- Closes the lower end of a cabinet's corner post and holds the levelling foot.
- The post is a 30 × 70 mm steel tube with 3 mm walls. Datum: the centre of its end.
- Two frame rails, 60 mm high and level with the plate's underside, are welded on afterwards. One butts against a 30 mm side of post and plate, the other against a 70 mm side.
- The foot's M16 stem, 2 mm pitch, stands on that centre and passes up into the post. A lock nut, 24 mm across flats, tightens from below.
- Worst load: the station with full tray and full bins, 260 kg, rocking on two diagonal feet, so 1300 N upward on one stem.
- The floor is a dry factory floor, mopped now and then.
- 80 a year.

1300 N on an M16 thread is a light load, so the plate's thickness follows from thread length and welding. At 8 mm it gives four full turns. Taking half the thread cylinder as effective, the shear is 1300 / (π × 16 × 8 / 2) = 6.5 MPa.

The outline copies the post's 30 × 70 mm with 4 mm corners, so the plate lies flush and can be welded all round. Where the two rails butt, the bead is ground flush before they go on. The hole leaves 7 mm of steel on each narrow side, and the lock nut's 27.7 mm corners stay within the 30 mm width.

It is laser cut from S235, which welds to the post without trouble, then tapped in a jig while it is still loose and flat. It is powder coated with the frame, with the threaded hole plugged: a coat of about 0.1 mm would keep the stem out.

CAD program (CadQuery, mm):

```python
"""Foot plate, drawn upward from the centre of its underside; the post's end, the datum, is at z = 8."""

import cadquery as cq

TUBE = 30
POST_D = 70
THICK_WALL = 3
CAP_T = 8

plate = (
    cq.Workplane("XY")
    .rect(TUBE, POST_D)
    .extrude(CAP_T)
    .edges("|Z")
    .fillet(THICK_WALL + 1)
    .cut(cq.Workplane("XY").circle(16 / 2).extrude(CAP_T))
)

result = plate
```
